- Closes the front of an overlock machine below its tension dials, backs the looper door and guides threads. Indoors, beside 230 V wiring; 30,000 a year.
- Datum: x left from the right end, h above the table, y back. The skin has radius 1,166 about a crosswise axis at y 1,165, h −46.
- Frame: face at y 56 takes 2.9 mm screws from behind at (x, h) 145, 234; 70, 234; 80, 170. An M3 screw enters from the front at 35.3, 40, frame face y 42.
- Neighbours: dial cover above h 243; side and rear covers 19 behind the skin; needle space below h 192, left of x 101; door 15 deep, top h 190.5.
- Door catch, 7 high, spans x 57.5 to 71 at h 160. The switch striker, 2.6 high, spans x 22.5 to 44.5 at h 167. Both slide 16 right. The switch lever stands at x 25.6. Fingers must stay out.
- A 2 mm take-up wire sweeps h 204 to 237 at x 189.5.

The cover sits beside mains wiring and has a bowed skin, bosses and thread hooks, so I mould it in flame-retardant ABS with 2.5 mm walls.

Below the head only the part right of x 101 continues down, as a panel 15.8 mm behind the skin. That leaves the door 0.8 mm, and the panel is 3.2 mm thick.

The catch slot starts at x 67.5, so the shut catch hooks 3.5 mm behind its edge and comes free when the door slides. The striker's slit is only 6 mm high, and the opening for the switch lever that crosses it is 6 mm wide, to keep fingers out. The catch slot alone does not: it is 27.5 mm long and 11 mm high and runs into the slit, so a finger 10 mm thick would go in. A 1.5 mm shield therefore stands behind this slot, from x 40 to 67.5 and h 155.5 to 165, on a foot along its lower edge. The gaps round it stay under 8 mm. With its face at y 43 it clears the screw head of the catch by 1.4 mm, and the striker passes 0.7 mm above it. The front half of the mould reaches through the slot to form this face.

The take-up runs in a 4 mm slot, 1 mm clear on each side, at the bottom of a recess 7 to 9 mm deep, as its floor is flat and the skin bowed.

Five thread hooks stand on one rail. Each has a 3.4 × 4.6 mm window behind its lip, and the mould core reaches through to form it, so no drilling is needed. Three tapered bosses reach back to the frame, and a cup takes the front screw.

The model, in FreeCAD:

```python
"""Front cover. The origin is the brief's datum, but x runs to the right here, so the brief's x 145 is -145."""

import FreeCAD as App
import Part
from FreeCAD import Vector
from math import cos, radians, sin, tan

WALL = 2.5
EDGE_R = 8
TOP_Z = 301
FRONT_ARC = (1165, -46), 1166  # centre and radius of the bowed front
DOOR_DEPTH = 15
FRONT_DEPTH = 19
BAND_Z = 243
HEAD_Z, HEAD_LEFT, HEAD_LEAN = 192, -253, 8.5
COLUMN_X = -167
PANEL_X = -101
TAKE_UP_X, TAKE_UP_Z, TAKE_UP_W, TAKE_UP_DEPTH = -180.5, 258, 25, 9
DOOR_SWITCH_AT = (53, 136)
DOOR_SLIDE = 16
CATCH_AT = (-62, 160)
RIGHT_X = -32
WEB_Y = (56, 60)
X, Y, Z = Vector(1, 0, 0), Vector(0, 1, 0), Vector(0, 0, 1)


def polar(p, r, angle):
    return p[0] + r * cos(radians(angle)), p[1] + r * sin(radians(angle))


def front_y(z, depth=0):
    (y0, z0), r = FRONT_ARC
    return y0 - ((r - depth) ** 2 - (z - z0) ** 2) ** 0.5


def rounded_rect(w, h, r, z):
    x, y = w / 2 - r, h / 2 - r
    centres = [(x, y), (-x, y), (-x, -y), (x, -y)]
    arcs = [Part.makeCircle(r, Vector(cx, cy, z), Z, 90 * i, 90 * i + 90) for i, (cx, cy) in enumerate(centres)]
    edges = []
    for i in range(4):
        edges += [Part.makeLine(arcs[i - 1].Vertexes[-1].Point, arcs[i].Vertexes[0].Point), arcs[i]]
    return Part.Wire(edges)


def pad(at, w, h, depth, draft):
    """A pad with rounded corners, towards the front; it narrows by the draft."""
    d = depth * tan(radians(draft))
    solid = Part.makeLoft([rounded_rect(w, h, 1, 0), rounded_rect(w - 2 * d, h - 2 * d, 1 - d, depth)], True, True)
    solid.Placement = App.Placement(Vector(*at), App.Rotation(X, 90))
    return solid


def post(at, axis, d, h, draft):
    return Part.makeCone(d / 2, d / 2 - h * tan(radians(draft)), h, at, axis)


def block(x0, x1, y0, y1, z0, z1):
    return Part.makeBox(x1 - x0, y1 - y0, z1 - z0, Vector(x0, y0, z0))


def prism(points, v):
    return Part.Face(Part.makePolygon(points + points[:1])).extrude(v)


def bar(x, length, outline):
    """A bar along x; its outline is in y and z."""
    return prism([Vector(x, y, z) for y, z in outline], X * length)


def bow(depth):
    """All that lies more than depth behind the front."""
    (y0, z0), r = FRONT_ARC
    return Part.makeCylinder(r - depth, 500, Vector(-400, y0, z0), X)


FRONT_BOSSES = [(-145, 234), (-70, 234), (-80, 170)]
FRONT_CUP = (-35.3, 40)


def head_x(z):
    return HEAD_LEFT + (z - HEAD_Z) * tan(radians(HEAD_LEAN))


def front_outline(t, y):
    right, left = 0.5 - t, t / cos(radians(HEAD_LEAN))
    points = [(right, -20), (right, TOP_Z), (head_x(TOP_Z) + left, TOP_Z), (head_x(-20) + left, -20), (right, -20)]
    return Part.makePolygon([Vector(x, y, z) for x, z in points])


def front_body(t):
    """The body of the front, inset by t, with the pocket of the take-up."""
    body = Part.makeLoft([front_outline(t, 75), front_outline(t + 80 * tan(radians(0.6)), -5)], True, True)
    body = body.common(bow(t))
    front = next(f for f in body.Faces if isinstance(f.Surface, Part.Cylinder))
    edges = sorted(front.Edges, key=lambda e: e.CenterOfMass.x)
    body = body.makeFillet(EDGE_R - t, [edges[0], edges[-1]])

    y = front_y(TAKE_UP_Z)
    inward = Vector(0, FRONT_ARC[0][0] - y, FRONT_ARC[0][1] - TAKE_UP_Z)
    w = TAKE_UP_W / 2 + t
    d = (TAKE_UP_DEPTH + 1 + t) * tan(radians(3))
    pocket = Part.makeWedge(-w, -1, -95, -95 + d, -w + d, w, TAKE_UP_DEPTH + t, 95, 95 - d, w - d)
    pocket.Placement = App.Placement(Vector(TAKE_UP_X, y, TAKE_UP_Z), App.Rotation(Y, inward))
    return body.cut(pocket)


def boss(at, y, depth=2.4):
    """A boss from the inside of the front back to y, for a tapping screw."""
    x, z = at
    return (
        post(Vector(x, front_y(z) - 3, z), Y, 6.6, y - front_y(z) + 3, 0.6)
        .common(bow(depth))
        .cut(post(Vector(x, y, z), -Y, 2.35, y - front_y(z, depth) - 0.4, 0.6))
    )


LEVER_HINGE, LEVER_TILT = (DOOR_SWITCH_AT[0] - 8.2, DOOR_SWITCH_AT[1] - 11.5), 0.7  # the door switch's lever, pressed 2.3 degrees past its switching point
STRIKER = polar(polar(LEVER_HINGE, 43.5, 90 + LEVER_TILT), 0.9, 180 + LEVER_TILT)
UNDER_HEAD = [(-20, -50), (100, -50), (100, HEAD_Z - 0.9), (-20, HEAD_Z + 0.5)]
RAIL_Y, RAIL_HOOKS = front_y(199, 1.8), (-163.5, -124, -86, -49, -43)


def hook_window(x):  # it leaves the hook a lip that keeps the thread, 2 in front of the rail
    w, h, d = 3.4 / 2, 4.6 / 2, 12 * tan(radians(1))
    window = Part.makeWedge(-w + d, -8, -h + d, -h, -w, w - d, 4, h - d, h, w)
    return window.translated(Vector(x, RAIL_Y, 198))


def panel(right):
    """The panel behind the door, as far as right."""
    outline = [(PANEL_X, 28), (-14, 28), (-14, 18), (right, 18), (right, HEAD_Z + 1), (PANEL_X, HEAD_Z + 1)]
    return prism([Vector(x, 100, z) for x, z in outline], Y * -120).common(bow(DOOR_DEPTH + 0.8))


column = bar(COLUMN_X, 200, [(0, 0), (80, 0), (80, HEAD_Z + 1.5), (0, HEAD_Z + 4)])
under_head = bar(-300, 310, UNDER_HEAD)

cover = (
    front_body(0)
    .cut(front_body(WALL).cut(column))
    .cut(under_head.cut(panel(5)))
    .fuse(panel(-0.1))
    .cut(bow(FRONT_DEPTH))
    .cut(block(-300, 10, -20, 100, BAND_Z, 320))
    .removeSplitter()
)

cover = cover.fuse(pad((-104, RAIL_Y, 199), 128, 5.4, 6, 5))  # thread rail and its hooks
for x in RAIL_HOOKS:
    cover = cover.fuse(pad((x, RAIL_Y, 200.3), 3, 8, 9.5, 3)).cut(hook_window(x))
for x in (-214, -201):
    cover = cover.fuse(pad((x, front_y(HEAD_Z, 1.5), HEAD_Z + 1.8), 10, 2.8, 5, 3))
for x, z in ((-217, 198), (-208, 198), (-199, 198), (-163, 206), (-125, 206)):
    cover = cover.cut(Part.makeCylinder(1.3, 2, Vector(x, front_y(z, 0.6), z), -Y))

cover = (
    cover
    .cut(block(CATCH_AT[0] - 5.5, CATCH_AT[0] + 6 + DOOR_SLIDE, 0, 50, CATCH_AT[1] - 4.5, CATCH_AT[1] + 6.5))
    .cut(block(-47, -21 + DOOR_SLIDE, 0, 50, STRIKER[1] - 3, STRIKER[1] + 3))  # too narrow for a finger
    .cut(block(RIGHT_X + 3.4, RIGHT_X + 9.4, 0, 50, STRIKER[1] - 10, STRIKER[1] + 8))  # for the lever of the door switch
    .cut(block(TAKE_UP_X - 11, TAKE_UP_X - 7, 0, 60, 198, 240))  # for the take-up
)

low = CATCH_AT[1] - 4.5  # the lower edge of the catch's slot
shield = bar(  # it keeps fingers out of this slot, and stands behind the catch and its screw head
    CATCH_AT[0] - 5.5,
    11.5 + DOOR_SLIDE,
    [(34, low - 1.5), (44.5, low - 1.5), (44.5, low + 9.5), (43, low + 9.5), (43, low), (34, low)],
)
cover = cover.fuse(shield)

for at in FRONT_BOSSES:
    cover = cover.fuse(boss(at, WEB_Y[0], 2.4 if at[1] > HEAD_Z else FRONT_DEPTH - 1))

cup_at = Vector(FRONT_CUP[0], 15, FRONT_CUP[1])
cover = (
    cover
    .fuse(post(cup_at, Y, 12, 27, 1.5).common(bow(FRONT_DEPTH - 1)))
    .cut(post(cup_at, Y, 8, 24.5, 1.5))
    .cut(Part.makeCylinder(1.7, 30, cup_at, Y))
)

result = cover.removeSplitter()
Part.show(result)
```
